- A stack of paper stands on this piece, and single sheets slide down it to the deck.
- Datum O: 52 mm above the deck. The paper path falls forward from O at 25 degrees; a leaning tray rises backward from it at 65 degrees.
- Stack: up to 26 N and 27 thick. Its front sheet always lies 20 in front of O, square to the tray. Its back moves from there to 12.2 behind O, and to 13.4 behind the tray line at its foot.
- Tray: 2 mm sheet, whose lower edge reaches 13 below O along the tray line. It swings about a pivot 155 up that line and 10 behind it.
- Side walls: 380 apart, with 3.4 mm holes 68 and 38 down the path, 10.5 below it.
- Feed roller: 26 in diameter, axis 55 down the path and 13.6 above it.
- Separation pad: rises from below on a 19 x 21 carrier, 279.75 from the left wall and 53 down the path. Its housing has screw holes 19 either side.
- A written sheet runs back along the deck underneath and needs 5 mm of height.
- Yearly need: 300.

If the whole stack stood on the slope, all of it would slide toward the roller. So the plate has two slopes: a sill that holds most of the stack back, and the chute proper. The sill rises toward the front at 15 degrees and ends in a crest 16.5 mm in front of the tray line. Only the front 3.5 mm of the stack stand beyond it and can fan out downhill. The sill is 34 mm long, so it still carries the stack when the tray is swung right back. The tray's lower edge then clears it by 0.9 mm.

It is 3 mm steel, laser cut, with the crest and two side flanges bent. That thickness takes M3 threads directly, for the walls and the pad housing. A 21 x 23 mm window lets the pad carrier move with 1 mm round it.

The lower end stops 100 mm down the path, where 7 mm remain above the deck. Powder coat gives the sheets a smooth surface.

The model, in OpenSCAD:

```openscad
// Chute. The stack stands on its sill, which rises toward the front; the top sheet runs down beyond the crest to the deck.
//
// Drawn with the path level: y runs up the path from O, z square out of it, and x to the right from 33 left of the left wall's inner face.

$fn = 96;
eps = 0.01;

PLATE = 3;
BEND_R = 2;
PLATE_BEND = BEND_R + PLATE;
STACK_H = 20;
CHEEK_X0 = 33;  // inner faces of the side walls
CHEEK_X1 = 413;
TRAY_ANGLE = 65;
CHUTE_ANGLE = 25;
SILL_ANGLE = -15;
END_PLAY = 0.25;
CHUTE_L = 100;
CHUTE_FLANGE = 16;
CHUTE_SCREWS = [[-68, -10.5], [-38, -10.5]];
SILL_L = 34;
SILL_H = STACK_H - 3.5;  // the top 3.5 of the stack stand beyond the sill's crest, and fan out down the chute
CREST_Y = -SILL_H / sin(TRAY_ANGLE - CHUTE_ANGLE);
FEED_RING_W = 14;
HUB_COLLAR = 7;
HEAD_X = 328;
BUSH_FLANGE = 1;
FEED_HUB_X = HEAD_X - BUSH_FLANGE - END_PLAY;  // right end of the feed roller's hub; the pad lies under the middle of its rubber ring
PAD_X = FEED_HUB_X - HUB_COLLAR - FEED_RING_W / 2;
PAD_Y = -53;
PAD_W = 18;
PAD_L = 20;
PAD_SCREWS = [for (side = [-1, 1]) [PAD_X + side * 19, PAD_Y]];

x0 = CHEEK_X0 + PLATE_BEND;
x1 = CHEEK_X1 - PLATE_BEND;
y0 = CHUTE_SCREWS[0][0] - 8;
y1 = CHUTE_SCREWS[1][0] + 6;
fall = CHUTE_ANGLE - SILL_ANGLE;
knee = CREST_Y - PLATE_BEND * tan(fall / 2);

// Points of an arc about c, from angle a to angle b.
function arc(c, r, a, b, n = 24) =
    [for (i = [0:n]) let (t = a + (b - a) * i / n) c + r * [cos(t), sin(t)]];

module holes(places, d) {
    for (p = places) translate(p) circle(d = d);
}

// The waste outside a rounded corner at the origin, with the sheet toward +x and +y.
module corner(r) {
    difference() {
        translate([-eps, -eps]) square(r + eps);
        translate([r, r]) circle(r);
    }
}

module both_sides() {
    children();
    translate([CHEEK_X0 + CHEEK_X1, 0, 0]) mirror([1, 0, 0]) children();
}

// Section of the top sheet and the sill, across y and z.
module sheet_section() {
    c = [knee, -PLATE_BEND];
    normal = [sin(fall), cos(fall)];
    sill_end = c + SILL_L * [cos(fall), -sin(fall)];
    polygon(concat(
        [[-CHUTE_L, -PLATE], [-CHUTE_L, 0]],
        arc(c, PLATE_BEND, 90, 90 - fall),
        [sill_end + PLATE_BEND * normal, sill_end + BEND_R * normal],
        arc(c, BEND_R, 90 - fall, 90)
    ));
}

module sheet() {
    difference() {
        translate([x0, 0, 0]) rotate([90, 0, 90])
            linear_extrude(x1 - x0) sheet_section();

        // pad window and screws
        translate([0, 0, -PLATE - eps]) linear_extrude(PLATE + 2 * eps) {
            translate([PAD_X, PAD_Y])
                offset(r = 1) square([PAD_W + 1, PAD_L + 1], center = true);
            holes(PAD_SCREWS, 3);
        }

        // rounded corners of the chute and the sill
        both_sides() {
            translate([x0, -CHUTE_L, -PLATE - eps])
                linear_extrude(PLATE + 2 * eps) corner(2);
            translate([0, knee, -PLATE_BEND]) rotate([-fall, 0, 0])
                translate([x0, SILL_L, BEND_R - eps]) mirror([0, 1, 0])
                    linear_extrude(PLATE + 2 * eps) corner(2);
        }
    }
}

// The left flange with its bend.
module flange() {
    c = [x0, -PLATE_BEND];
    difference() {
        translate([0, y1, 0]) rotate([90, 0, 0]) linear_extrude(y1 - y0)
            polygon(concat(
                [[x0 + eps, 0]],
                arc(c, PLATE_BEND, 90, 180),
                [[CHEEK_X0, -CHUTE_FLANGE], [CHEEK_X0 + PLATE, -CHUTE_FLANGE]],
                arc(c, BEND_R, 180, 90),
                [[x0 + eps, -PLATE]]
            ));
        translate([CHEEK_X0 - eps, 0, 0]) rotate([90, 0, 90])
            linear_extrude(PLATE + 2 * eps) {
                translate([y0, -CHUTE_FLANGE]) corner(3);
                translate([y1, -CHUTE_FLANGE]) mirror([1, 0]) corner(3);
                holes(CHUTE_SCREWS, 3);
            }
    }
}

union() {
    sheet();
    both_sides() flange();
}
```
